- Carries a wheeled robot's circuit boards and closes its drive tier from above. Six a year, indoors.
- Datum: plate centre, front −x, mm. Rim within radius 245.
- Three drives, at 0° and ±120°: M6 at radius 157, ±25 across; M5 at 101, ±22. Wheels, 67 across where they pass the plate, reach in to 185; each lifts with up to 125 N.
- Posts, M6: (−139,±112), (163,±159). Batteries slide 2 mm below the latter.
- Ball, 220 wide, at (−267,0). Lever, 68 wide, reaches back to x −110.
- Ball rollers, M4: (−166.2,±92.8), (−152.4,±70.8). Guides, M3: (−178.6,±112.4), (−167,±115.5). Hoods, 2.9 mm tapping screws from below: (−189,±132), (−155,±139).
- Board screws, M3, from above: 100×42 at (−19,±118), (105,118); 66×42 at (125,−112); 90×52 at (50,181); −77/−13/77 by ±26 about (29,−182), turned 5°; singles (−46,0), (34,0), (112,0), (144,−73), (144,42), (165,0), (165,±52), (217,±52), (177,131).
- Cables: 20 mm at (−14.4,±193.1), (174.4,±84.1); 45 mm at centre.

Nearly everything here is a hole in a flat plate, so I laser-cut it from 5052 aluminium and drill, tap and countersink the small holes in a jig. At six a year that needs no tooling beyond the jig.

Thickness is the main choice, and I take 5 mm. The board screws come from above, with drives and batteries in the way of nuts below, so the plate itself carries the threads: ten turns of M3. The rear post screws must lie flush underneath, where a battery passes 2 mm away. Their countersinks are 3 mm deep, which would eat through a 3 mm sheet and here leave 2 mm.

The disc has a radius of 242 mm. Its pocket follows the ball about 12 mm off, and a notch 92 mm wide runs back to x −100 for the lever. Three wheel notches start at radius 178, which leaves 7 mm to the wheels. Corners are rounded to 2 mm.

CAD program (CadQuery, mm):

```python
"""Base deck."""

import cadquery as cq

CLEAR = {3: 3.4, 4: 4.5, 5: 5.5, 6: 6.6}  # ISO 273 medium
SUNK_HEAD_6 = 12.6
SIDES = (-1, 1)  # left, right
DECK_R = 242
BASE_T = 5
DECK_CORNER = 2
BASE_POCKET = ((-223, 112), (-177, 82), (-153, 46), -100)
WHEEL_NOTCH_W, WHEEL_NOTCH_R = 94, 178
CABLE_HOLE = 20
CENTRE_HOLE = 45
FRONT_STUDS = [(-139, side * 112) for side in SIDES]
REAR_STUDS = [(163, side * 159) for side in SIDES]
WHEEL_ANGLES = {"A": 240, "B": 120, "C": 0}
GEAR_FACE = 200
BRACKET_SCREW_X = 25
BRACKET_SCREW_Z = -43
STEADY_AT = 101
STEADY_SCREW_X = 22
BAY_ANGLES = (300, 60)
BAY_CABLE_HOLE = (160, 109)
BALL_ROLLER_AT, BALL_ROLLER_TURN = (-175, 72), 32
HANGER_SCREWS = [(18.5, -13), (18.5, 13)]
GUIDE_AT = (-195, 108)
GUIDE_TURN = 15
FORK_STUD = 17
FORK_SCREW = 29
HOOD_SCREWS = [(-189, 132), (-155, 139)]
POWER_BOARD = [(x, y) for x in (-50, 50) for y in (-21, 21)]
CONTROL_BOARD = [(x, y) for x in (-45, 45) for y in (-26, 26)]
SENSOR_BOARD = [(x, y) for x in (-77, -13, 77) for y in (-26, 26)]
COVER_SCREWS, KICKER_SCREWS = [(-86, 0), (-6, 0), (72, 0)], [(104, -73), (104, 42)]  # all in the low-voltage part of the board
FUSE_BOARD = [(x, y) for x in (-52, 52) for y in (-26, 26)] + [(0, 26)]
DRIBBLER_BOARD = [(x, y) for x in (-33, 33) for y in (-21, 21)]
STACK_X = 32  # a control board stands over the rear of the sensor board
RELAY_AT = (183, 112)
RELAY_EAR = (-6, 19)


def place(x, y, turn=0):
    """A place on the deck, turned about z."""
    return cq.Location(cq.Vector(x, y, 0), cq.Vector(0, 0, 1), turn)


def plan(places, points):
    """The points of every place, in the deck's plan."""
    return [(at * place(x, y)).toTuple()[0][:2] for at in places for x, y in points]


WHEELS = [place(0, 0, angle) for angle in WHEEL_ANGLES.values()]
BRACKET_SCREWS = plan(WHEELS, [(GEAR_FACE + BRACKET_SCREW_Z, side * BRACKET_SCREW_X) for side in SIDES])
STEADY_SCREWS = plan(WHEELS, [(STEADY_AT, side * STEADY_SCREW_X) for side in SIDES])
BAYS = [place(0, 0, angle) for angle in BAY_ANGLES]
BASE_CABLE_HOLES = plan(BAYS, [(BAY_CABLE_HOLE[0], side * BAY_CABLE_HOLE[1]) for side in SIDES])
HANGERS = [place(BALL_ROLLER_AT[0], side * BALL_ROLLER_AT[1], side * BALL_ROLLER_TURN) for side in SIDES]
HANGER_HOLES = plan(HANGERS, HANGER_SCREWS)
FORKS = [place(GUIDE_AT[0], side * GUIDE_AT[1], side * GUIDE_TURN) for side in SIDES]
FORK_STUD_HOLES = plan(FORKS, [(FORK_STUD, 0)])
FORK_HOLES = plan(FORKS, [(FORK_SCREW, 0)])
HOOD_HOLES = [(x, side * y) for side in SIDES for x, y in HOOD_SCREWS]
POWER_BOARDS = [place(-19, -118), place(-19, 118), place(105, 118, 180)]
SENSOR_BOARD_AT = place(29, -182, 5)
CONTROL_BOARDS = [SENSOR_BOARD_AT * place(STACK_X, 0, 180), place(50, 181)]
KICKER_BOARD_AT = place(40, 0)
FUSE_BOARD_AT = place(191, 0, 90)
DRIBBLER_BOARD_AT = place(125, -112)
SINGLE_HOLES = (plan(POWER_BOARDS, POWER_BOARD) + plan([DRIBBLER_BOARD_AT], DRIBBLER_BOARD)
                + plan([SENSOR_BOARD_AT], SENSOR_BOARD[:2]))
STACK_HOLES = plan(CONTROL_BOARDS, CONTROL_BOARD)
COVER_HOLES = plan([KICKER_BOARD_AT], COVER_SCREWS)
KICKER_HOLES = plan([KICKER_BOARD_AT], KICKER_SCREWS)
FUSE_BOARD_HOLES = plan([FUSE_BOARD_AT], FUSE_BOARD)
SWITCHGEAR_HOLES = [(RELAY_AT[0] + RELAY_EAR[0], RELAY_AT[1] + RELAY_EAR[1])]


def lower_deck(radius, pocket):
    """A round deck with the ball pocket, the lever's notch and the wheels' notches."""
    corner, middle, mouth, end = pocket
    ball_pocket = (
        cq.Workplane("XY")
        .moveTo(-radius - 1, -corner[1])
        .lineTo(corner[0], -corner[1])
        .threePointArc((middle[0], -middle[1]), (mouth[0], -mouth[1]))
        .lineTo(end, -mouth[1])
        .lineTo(end, mouth[1])
        .lineTo(*mouth)
        .threePointArc(middle, corner)
        .lineTo(-radius - 1, corner[1])
        .close()
        .extrude(BASE_T)
    )
    wheel_notches = (
        cq.Workplane("XY")
        .polarArray(radius, 0, 360, len(WHEEL_ANGLES))
        .rect(2 * (radius - WHEEL_NOTCH_R), WHEEL_NOTCH_W)
        .extrude(BASE_T)
    )
    return (
        cq.Workplane("XY")
        .circle(radius)
        .extrude(BASE_T)
        .cut(ball_pocket)
        .cut(wheel_notches)
        .edges("|Z")
        .fillet(DECK_CORNER)
    )


deck = (
    lower_deck(DECK_R, BASE_POCKET)
    .faces(">Z")
    .workplane(origin=(0, 0, 0))
    .pushPoints(FRONT_STUDS + BRACKET_SCREWS)
    .hole(CLEAR[6])
    .pushPoints(STEADY_SCREWS)
    .hole(CLEAR[5])
    .pushPoints(HANGER_HOLES)
    .hole(CLEAR[4])
    .pushPoints(HOOD_HOLES + FORK_STUD_HOLES)
    .hole(CLEAR[3])
    .pushPoints(FORK_HOLES + SINGLE_HOLES + STACK_HOLES + COVER_HOLES + KICKER_HOLES + FUSE_BOARD_HOLES + SWITCHGEAR_HOLES)
    .hole(3)
    .pushPoints(BASE_CABLE_HOLES)
    .hole(CABLE_HOLE)
    .pushPoints([(0, 0)])
    .hole(CENTRE_HOLE)
)

# the rear studs' heads are sunk into the underside
result = (
    deck.faces("<Z")
    .workplane(origin=(0, 0, 0))
    .pushPoints(REAR_STUDS)
    .cskHole(CLEAR[6], SUNK_HEAD_6, 90)
)
```
